A quadcopter's battery, up to 0.6 kg, is strapped to a deck above the body. Four of these parts carry the deck.

- Deck and body top plate are both 1.5 mm thick, with 12 mm between their facing surfaces.
- Both have 3.2 mm holes in line. M3 x 6 button screws come up through the top plate and down through the deck.
- The deck comes off for access to the electronics while the parts stay on the body.
- In a full-thrust climb the battery weighs double, about 3 N on each part.
- Outdoor use, 4,000 a year.

Three newtons is nothing for any metal post, so I choose for the thread and the weight: 6 mm aluminium bar, turned and faced to 12 mm.

Each screw passes 1.5 mm of plate and reaches 4.5 mm into the post. Two of them use 9 mm of the 12 mm, so their tips stay 3 mm apart. That lets one M3 thread run right through, drilled and tapped from one end in a single setting. The tips never meet, so the upper screw can be drawn alone to free the deck. But the post is round, and would turn with that screw if the lower one let go first. So the lower screw goes in with medium-strength threadlocker and the upper with low-strength: the upper gives first, and the post is left standing.

The ends have 0.3 mm chamfers outside and a 0.2 mm lead-in at the thread, so that the faces sit flat on the laminate. It is anodised red against weather.

The part in build123d (millimetres):

```python
"""Deck post. Tapped M3 right through."""

from build123d import *

M3 = 3
POST_D, POST_CHAMFER = 6, 0.3
DECK_HEIGHT = 12
COUNTERSINK = 0.2  # lead-in of the threads

with BuildPart() as post:
    Cylinder(POST_D / 2, DECK_HEIGHT, align=(Align.CENTER, Align.CENTER, Align.MIN))
    chamfer(post.edges().filter_by(GeomType.CIRCLE), POST_CHAMFER)
    with Locations(Pos(0, 0, DECK_HEIGHT), Rot(180, 0, 0)):
        CounterSinkHole(M3 / 2, M3 / 2 + COUNTERSINK, counter_sink_angle=90)

result = post.part
```
